Please design the right half of our flying boat's rear hull, with the fin in one piece with it. Measure x from the centre plane, y forward, z up from the keel. At y -600 it butts against the front hull, which is 304 mm wide there at z 202 and reaches from z 32 to 450. The fin's rear face runs from y -1500, z 300 to y -1750, z 1060. It needs these openings:

- battery hatch: y -990 to -660, all above z 392
- 20 mm tailplane tube at y -1570, z 671, and a 10 mm lead 25 mm behind it
- two rudder servo windows, 63 x 112, long side raked 17° aft with the hinge line, centred on y -1446, z 540 and y -1569, z 840

Frames and seam strips are bonded inside, and so is a 1.6 mm ASA liner, which laps the keel seam and doubles the bottom from y -1440 to -645. Alighting stern first puts 2,100 N on the bottom. It sees salt water and sun. Four a year.

At four a year I want a cheap tool and a smooth wet face, so I vacuum-form ASA in a female tool and rout the edges and openings. Splitting the hull on the centre plane makes the half an open dish, 152 mm deep at the joint and much shallower at the fin, so it draws without undercuts.

The wall is 2.2 mm; the bonded frames and keel liner carry the alighting load with it. The keel rises from z 32 at the joint to about 200 at y -1467, where the fin's rear face cuts it off. The deck sweeps up into the fin, so there is no separate fin root to joint. The spray rails fade out towards the stern. Chines are rounded over about 7 mm each way where the flats allow, because sheet won't follow a sharp corner.

The shell stops 0.09 mm short of the centre plane and of the front joint, to leave room for glue. The tube's hole is 20.3 mm. Both servo windows are in this half only, so the other side of the fin needs none.

The model, in build123d:

```python
"""Afterbody starboard."""

import math
from bisect import bisect
from functools import cache
from itertools import accumulate
from build123d import *

SKIN = 2.2
SEAM = 0.09  # each formed shell stops this far short of its seam
CHINE = 7  # chines and rails are rounded this far to each side, so that the sheet follows them
JOINT_Y = -600  # forebody and afterbody meet on a bulkhead, so that each fits the router
FIN_TOP = 1060
FIN_POST = ((-1500, 300), (-1750, FIN_TOP))  # (y, z): the fin's rear face
HULL = [
    # foot y, z, crest y, z, sink, lean, full, bottom, lower rail, upper rail, ledge
    (1095, 24, 1095, 246, 48, -20, 2.0, 10, 5, 36, 96, 45, 181, 12),
    (1030, 22, 1030, 288, 19, -18, 2.0, 10, 5, 38, 97, 50, 183, 13),
    (960, 19, 960, 330, 4, -14, 2.0, 12, 5, 43, 100, 59, 185, 14),
    (850, 14, 850, 378, 2, -12, 2.2, 22, 6, 61, 105, 82, 190, 15),
    (650, 6, 650, 414, 2, -14, 2.4, 44, 8, 92, 113, 120, 198, 15),
    (400, 1, 400, 419, 2, -18, 2.5, 62, 10, 118, 120, 149, 206, 12),
    (100, 0, 100, 428, 2, -22, 2.5, 70, 12, 132, 123, 166, 209, 9),
    (-250, 7, -250, 444, 2, -24, 2.6, 52, 12, 128, 116, 168, 202, 7),
    (-600, 32, -600, 450, 2, -22, 2.7, 22, 8, 104, 86, 154, 170, 5),
    (-900, 76, -900, 450, 2, -16, 2.7, 12, 6, 66, 42, 126, 119, 2),
    (-1150, 126, -1110, 455, 2, -16, 2.7, 9, 6, 22, 15, 93, 66, 0),
    (-1330, 168, -1200, 476, 2, -14, 2.8, 8, 6, 17, 13, 60, 42, 0),
    (-1480, 204, -1262, 511, 2, 8, 3.0, 7, 6, 14, 13, 30, 32, 0),
    (-1580, 290, -1304, 560, 2, 14, 3.4, 7, 6, 14, 13, 24, 30, 0),
    (-1640, 450, -1352, 645, 2, 14, 3.8, 7, 6, 13, 13, 21, 28, 0),
    (-1710, 670, -1428, 788, 2, 13, 4.0, 6, 6, 11, 13, 18, 28, 0),
    (-1780, 890, -1518, 945, 2, 10, 4.0, 6, 6, 10, 13, 15, 28, 0),
    (-1845, 1090, -1628, 1090, 2, 7, 4.0, 6, 6, 9, 13, 12, 28, 0),
]


def blend(rows, count):
    """Rows at even steps, on curves that pass through the given ones and never overshoot them."""
    steps = [(math.dist(a[:2], b[:2]) + math.dist(a[2:4], b[2:4]) + max(abs(v - u) for u, v in zip(a[4:], b[4:]))) for a, b in zip(rows, rows[1:])]
    rates = [[(v - u) / h for u, v in zip(a, b)] for a, b, h in zip(rows, rows[1:], steps)]
    slopes = [rates[0], *([2 * p * q / (p + q) if p * q > 0 else 0 for p, q in zip(a, b)] for a, b in zip(rates, rates[1:])), rates[-1]]
    marks, out = [0, *accumulate(steps)], []
    for i in range(count):
        s = i * marks[-1] / (count - 1)
        k = min(bisect(marks, s), len(steps)) - 1
        t, h = (s - marks[k]) / steps[k], steps[k]
        out.append([(1 + 2 * t) * (1 - t) ** 2 * a + t * (1 - t) ** 2 * h * p + t * t * (3 - 2 * t) * b + t * t * (t - 1) * h * q for a, b, p, q in zip(rows[k], rows[k + 1], slopes[k], slopes[k + 1])])
    return out


def boat_section(length, lean, full, *chines):
    """Corners from the keel up over the rails, and the deck's curve: (half breadth, height)."""
    *chines, ledge = chines
    corners = [(0, 0), tuple(chines[:2])]
    for b, h in zip(chines[2::2], chines[3::2]):
        b0, h0 = corners[-1]
        drop = 8 * math.tanh((h - h0) / 20)
        corners += [(b - (b - b0) * drop / (h - h0) - ledge, h - drop), (b, h)]

    def deck(f):
        t = math.sin(f * math.pi / 2)
        return (b + lean * t) * math.sqrt(max(1 - abs(t) ** full, 0)), h + (length - h) * t
    return corners, deck


def half_section(before, row, after, section, wall, taper=0.0):
    """One section: its keel and three points round each corner, and the points of its curve.
    It is drawn in by wall square to the surface, and by the surface's run over taper."""
    def frame(r):
        foot, way = Vector(-r[4], r[0], r[1]), Vector(0, r[2] - r[0], r[3] - r[1])
        return (lambda p, up=way.normalized(): foot + Vector(p[0], 0, 0) + up * p[1]), *section(way.length, *r[5:])
    (put0, corners0, curve0), (put, corners, curve), (put1, corners1, curve1) = frame(before), frame(row), frame(after)
    ahead = Vector(1, 0, 0).cross(put((0, 1)) - put((0, 0)))

    def inward(a, b, run):
        normal = ahead.cross((put(b) - put(a)).normalized())
        slope = run.dot(normal) / run.dot(ahead)
        return normal, wall * math.hypot(1, slope) + taper * abs(slope)

    def on_curve(f):
        normal, depth = inward(curve(f - 1e-4 if corners else max(f - 1e-4, 0)), curve(min(f + 1e-4, 1)), put1(curve1(f)) - put0(curve0(f)))
        return put(curve(f)) + normal * depth

    def reach(inside, end):
        for _ in range(24):
            middle = (inside + end) / 2
            inside, end = (middle, end) if on_curve(middle).X > 0.5 - row[4] else (inside, middle)
        return inside
    chain, mitres = [*corners, curve(0.05)], []
    for k, corner in enumerate(corners):
        run = put1(corners1[k]) - put0(corners0[k])
        (n, d), (m, e) = inward(chain[max(k - 1, 0)], chain[max(k, 1)], run), inward(corner, chain[k + 1], run)
        mitres.append(put(corner) + (n * d + m * e) / (1 + n.dot(m)))
    sides = [math.dist(a, b) for a, b in zip(corners, corners[1:])]
    runouts = [CHINE * math.tanh(0.47 * min(sides[k:k + 2]) / CHINE) for k in range(len(sides))]
    first, last = 0.05 * runouts[-1] / math.dist(*chain[-2:]) if corners else reach(0.5, 0), reach(0.5, 1)
    spots = [on_curve(first + (last - first) * k / 16) for k in range(17)]
    points = (mitres or spots)[:1]
    for k, runout in enumerate(runouts, 1):
        ways = [(put(chain[i]) - put(chain[k])).normalized() for i in (k - 1, k + 1)]
        a, b = (mitres[k] + way * max(runout - (mitres[k] - put(chain[k])).dot(way), 0.5) for way in ways)
        b = spots[0] if k == len(runouts) else b
        points += [a, (a + b + 2 * mitres[k]) / 4, b]
    return points, spots


def half_body(rows, section, count, wall=0.0, y=(-3000, 3000)):
    """The starboard half of a smooth body, reaching past the centre plane; with wall, the room inside it; with y, a stretch of it."""
    rows, wires = blend(rows, 4 * count + 1), []
    for k in (k for k in range(0, len(rows), 4) if y[0] < rows[k][0] < y[1]):
        points, spots = half_section(rows[max(k - 1, 0)], rows[k], rows[min(k + 1, 4 * count)], section, wall)
        back = [spots[-1], *(Vector(-60, p.Y, p.Z) for p in (spots[-1], points[0])), points[0]]
        curves = [Edge.make_spline(some, parameters=list(range(len(some)))) for some in (*(points[i:i + 3] for i in range(1, len(points), 3)), spots)]
        wires.append(Wire([*map(Edge.make_line, back, back[1:]), *(edge for pair in zip(map(Edge.make_line, points[::3], points[1::3]), curves) for edge in pair), curves[-1]]))
    return Solid.make_loft(wires)


@cache
def hull(wall=0.0):
    return half_body(HULL, boat_section, 60, wall)


def station(rows, y):
    """The row whose foot lies at y, between its two neighbours."""
    fine = blend(rows, 401)
    k = next(k for k, r in enumerate(fine) if r[0] < y)
    f = (y - fine[k - 1][0]) / (fine[k][0] - fine[k - 1][0])
    return [[a + (b - a) * f for a, b in zip(fine[i - 1], fine[i])] for i in (k - 1, k, k + 1)]


def on_skin(rows, section, y, k, in_section=False):
    """The place of point k (0 to 16) of the curve at y, with z outward: square to the skin, or to the section's curve only."""
    spots, ahead, astern = (half_section(*station(rows, y + d), section, 0)[1] for d in (0, 5, -5))
    run = Vector(0, 1, 0) if in_section else ahead[k] - astern[k]
    normal = run.cross(spots[k + 1] - spots[k - 1])
    return Plane(spots[k], x_dir=run, z_dir=normal * math.copysign(1, normal.X)).location


def slab(x=(-3000, 3000), y=(-3000, 3000), z=(-3000, 3000)):
    return Solid.make_box(x[1] - x[0], y[1] - y[0], z[1] - z[0], Plane((x[0], y[0], z[0])))


def across(outline, x0=-3000, x1=3000):
    """An outline of the side view (y, z), extruded along x."""
    return Solid.extrude(Plane.YZ.offset(x0) * outline.face(), (x1 - x0, 0, 0))


def polygon(*points):
    return Face(Wire.make_polygon(points))


def rounded(u, v, radius):
    """A rectangle from u[0] to u[1] and v[0] to v[1] with round corners."""
    face = polygon((u[0], v[0]), (u[1], v[0]), (u[1], v[1]), (u[0], v[1]))
    return face.fillet_2d(radius, face.vertices())


def to_port(shape):
    return shape.mirror(Plane.YZ)


def handed(shape, side):
    return shape if side > 0 else to_port(shape)


WING = (-130, 645, 380, 0.145, 0.04, 2)
TAIL = (-1525, 671, 313, 0.12, 0, 0)


def foil_point(foil, s, wall=0.0):
    """(y, z) at s, which runs from -1 (trailing edge, below) over 0 (nose) to 1."""
    y, z, chord, thick, camber, incidence = foil

    def at(s):
        x = s * s
        half = 5 * thick * (0.2969 * abs(s) - 0.126 * x - 0.3516 * x ** 2 + 0.2843 * x ** 3 - 0.1015 * x ** 4)
        mean = camber * ((0.8 * x - x * x) / 0.16 if x < 0.4 else (0.2 + 0.8 * x - x * x) / 0.36)
        return Vector(y - x * chord, z + chord * (mean - x * math.tan(math.radians(incidence)) + math.copysign(half, s)))
    way = (at(s + 1e-5) - at(s - 1e-5)).normalized()
    return at(s) + Vector(-way.Y, way.X) * wall


def foil_z(foil, y, side, wall=0.0):
    s = side * math.sqrt((foil[0] - y) / foil[2])
    return foil_point(foil, s - side * (y - foil_point(foil, s, wall).X) / (2 * abs(s) * foil[2]), wall).Y


HATCHES = {"Fore": (205, 555, 362, 110, 86), "Aft": (-990, -660, 392, 70, 93)}  # y from, to, sill, half breadths there
HATCH_R = 10
BRACKET_X = (352, 963)
BRACKET_T = 4
FITTING_T = 5
TAIL_TUBE_Y = -1570
TAIL_TUBE_D = 20
TAIL_WAY_Y = -1595
LEAD_PLUG_D = 10
RUDDER_AXIS = ((-1522, 282), (-1765, FIN_TOP))
RUDDERS = {  # rows of z and trailing edge y; the corner cut away for the elevator; heights of hinges and horn
    "Upper": (((698, -1823), (FIN_TOP, -1882)), ((-1745, 697), (-1860, 766), (-1860, 697)), (740, 880, 1000), 798),
    "Lower": (((282, -1682), (382, -1772), (640, -1814)), ((-1700, 641), (-1830, 596), (-1830, 641)), (325, 440, 605), 490),
}
SERVOS = {"Wing": (66, 30, 83, 4, 75, 17.8, 15, 41, 16.5, 18, 8, 45), "Tail": (40.4, 20, 54.5, 2.5, 49.5, 10, 10, 26.7, 10.1, 13, 5.9, 32)}
BAYS = {"Wing": ((-60, 29), (-84, 22)), "Tail": ((-40, 23), (-62, 50))}  # the cover, along the case and along the shaft
COVER_T = 4
ARM_T = 3
BALL_W = 7
LINK_SPACER = 17
ARM_GAP = 1.8  # a bush's flange and its end play lie between arm and bracket
FLAP_ARM_X = (BRACKET_X[0] - BRACKET_T / 2 - ARM_GAP - FITTING_T / 2, BRACKET_X[1] + BRACKET_T / 2 + ARM_GAP + FITTING_T / 2)
FLAP_LINK_X = FLAP_ARM_X[1] + FITTING_T / 2 + LINK_SPACER + BALL_W + ARM_T / 2
AILERON_LINK_X, ELEVATOR_LINK_X = 1600, 350
WING_SERVO_Y, TAIL_SERVO_Y = -298, -1622
RUDDER_SERVO = {"Upper": (130, 19.3), "Lower": (158, 25.4)}  # ahead of the hinge line, and the fin's half breadth there
THROTTLE_X = -30
THROTTLE_SERVO = (205, 672)
SWITCH_BUSH = 22
X_AXIS = Vector(1, 0, 0)
POST_UP = Vector(0, FIN_POST[1][0] - FIN_POST[0][0], FIN_POST[1][1] - FIN_POST[0][1]).normalized()
RUDDER_UP = Vector(0, RUDDER_AXIS[1][0] - RUDDER_AXIS[0][0], RUDDER_AXIS[1][1] - RUDDER_AXIS[0][1]).normalized()
RUDDER_AHEAD = RUDDER_UP.cross(X_AXIS)


def post_y(z):
    return FIN_POST[0][0] + (z - FIN_POST[0][1]) * POST_UP.Y / POST_UP.Z


def behind_post(ahead=0.0):
    """The side view of all that lies behind the fin's rear face, or behind a plane so far ahead of it."""
    shift = ahead / POST_UP.Z
    return polygon((post_y(150) + shift, 150), (post_y(1120) + shift, 1120), (-1950, 1120), (-1950, 150))


def on_rudder_axis(z):
    return Vector(0, *RUDDER_AXIS[0]) + RUDDER_UP * ((z - RUDDER_AXIS[0][1]) / RUDDER_UP.Z)


def bay_depth(size):
    """From a servo's shaft to the outside of its cover."""
    return SERVOS[size][1] / 2 + COVER_T + 0.5


def bay_plane(bay):
    """A starboard servo's place: the origin on its arm at the shaft, x forward, y out through the skin, z away from the case."""
    if bay in RUDDERS:
        ahead, half = RUDDER_SERVO[bay]
        return Plane(on_rudder_axis(RUDDERS[bay][3]) + RUDDER_AHEAD * ahead + X_AXIS * (half - bay_depth("Tail")), x_dir=RUDDER_AHEAD, z_dir=-RUDDER_UP)
    x, y, z = {
        "flap": (FLAP_LINK_X, WING_SERVO_Y, foil_z(WING, WING_SERVO_Y - 16, -1) + bay_depth("Wing")),
        "aileron": (AILERON_LINK_X, WING_SERVO_Y, foil_z(WING, WING_SERVO_Y - 16, -1) + bay_depth("Wing")),
        "elevator": (ELEVATOR_LINK_X, TAIL_SERVO_Y, foil_z(TAIL, TAIL_SERVO_Y - 20, -1) + bay_depth("Tail")),
        "throttle": (THROTTLE_X, *THROTTLE_SERVO),
    }[bay]
    return Plane((x, y, z), x_dir=(0, 1, 0), z_dir=(-1, 0, 0))


def bay_block(size, low, high, grow=(0.0, 0.0), radius=4.0):
    """A block of the cover's outline, grown along the case and along the shaft, from y = low to high in the servo's frame."""
    (x0, x1), (z0, z1) = BAYS[size]
    return Solid.extrude(Plane.XZ.offset(-low) * rounded((x0 - grow[0], x1 + grow[0]), (z0 - grow[1], z1 + grow[1]), radius), (0, high - low, 0))


def bay_window(bay):
    size = "Wing" if bay in ("flap", "aileron") else "Tail"
    return bay_plane(bay) * bay_block(size, bay_depth(size) - 10, bay_depth(size) + 10)


def hatch_cut(which, inset=0.0, drop=0.0):
    y0, y1, sill = HATCHES[which][:3]
    return rounded((y0 + inset, y1 - inset), (sill + inset - drop, 520), HATCH_R - inset)


def disc(y, z, d):
    return Face(Wire.make_circle(d / 2, Plane((y, z, 0))))


AFT_BREATHERS = [on_skin(HULL, boat_section, -930, 6), on_skin(HULL, boat_section, -1200, 7)]
MASTER_SWITCH, CHARGING_SOCKET = on_skin(HULL, boat_section, -790, 5), on_skin(HULL, boat_section, -860, 5)  # to port
FITTING_D = 16
BREATHER_D = 25


def afterbody_holes(side):
    return [(MASTER_SWITCH, SWITCH_BUSH), (CHARGING_SOCKET, FITTING_D), *((place, BREATHER_D) for place in AFT_BREATHERS)] * (side < 0)


def afterbody_cuts():
    return [hatch_cut("Aft"), behind_post(), disc(TAIL_TUBE_Y, TAIL[1], TAIL_TUBE_D + 0.3), disc(TAIL_WAY_Y, TAIL[1], LEAD_PLUG_D)]


@cache
def afterbody_shell():
    with BuildPart() as shell:
        add(hull() & slab((SEAM, 500), (-2000, JOINT_Y - SEAM), (-10, FIN_TOP)))
        add(hull(SKIN), mode=Mode.SUBTRACT)
        add([across(cut, -10, 300) for cut in afterbody_cuts()], mode=Mode.SUBTRACT)
    return shell.part


side = 1

with BuildPart() as half:
    add(afterbody_shell())
    if side > 0:
        add([bay_window(which) for which in RUDDERS], mode=Mode.SUBTRACT)
    for place, d in afterbody_holes(side):
        with Locations(place):
            Cylinder(d / 2, 14, mode=Mode.SUBTRACT)

result = handed(half.part, side)
```
